This part clamps a lift propeller onto its motor. The propeller is carbon, with a flat round hub, 26 mm across and 7 thick. It sits on a 6 mm shaft that sticks out above it and is threaded M6. The motor has two M3 threads, 18 mm apart across the shaft, and the hub has holes to match. Screw heads are 5.5 mm across; the shaft's nut is 10 across flats.

Screw heads and nut must not bite into the carbon. At full power the propeller pulls up with 58 N and takes 1.3 N m, at 7,200 rpm. Operators remove propellers for transport. Rain, dust, 0 to 40 °C. Four per aircraft, 240 a year.

What the carbon needs is an even squeeze, so I put one stiff washer under both screw heads and the nut. A disc of 25 mm covers nearly the whole hub and stays 0.5 mm inside its edge. It also leaves 1.9 mm of metal outside the screw holes.

The holes are 3.2 mm, on the motor's 18 mm spacing, and the middle one is 6.2. The propeller is centred by the shaft, so the plate needs no close fit of its own. The nut's corners and the screw heads clear each other by about 0.5 mm.

Torque alone puts 1.3 / 0.018 = 72 N on each screw, and the pull is 58 N. For loads like these, 2 mm of 6061 is ample. It is cut flat by laser and tumbled, so that no burr marks the carbon. Bare aluminium corrodes against wet carbon, so after tumbling the plate is anodised all over, about 15 µm thick, and sealed. That narrows the holes by less than 0.02 mm, and they have room for it.

The model, in OpenSCAD:

```openscad
// Propeller plate, anodised all over after tumbling.

$fn = 96;

shaft = 6;
lift_plate = [25, 2];
hub_screws = 9;

eps = 0.01;

difference() {
    cylinder(d = lift_plate[0], h = lift_plate[1]);
    translate([0, 0, -eps])
        cylinder(r = shaft / 2 + 0.1, h = lift_plate[1] + 2 * eps);
    for (y = [-hub_screws, hub_screws])
        translate([0, y, -eps])
            cylinder(r = 1.6, h = lift_plate[1] + 2 * eps);
}
```
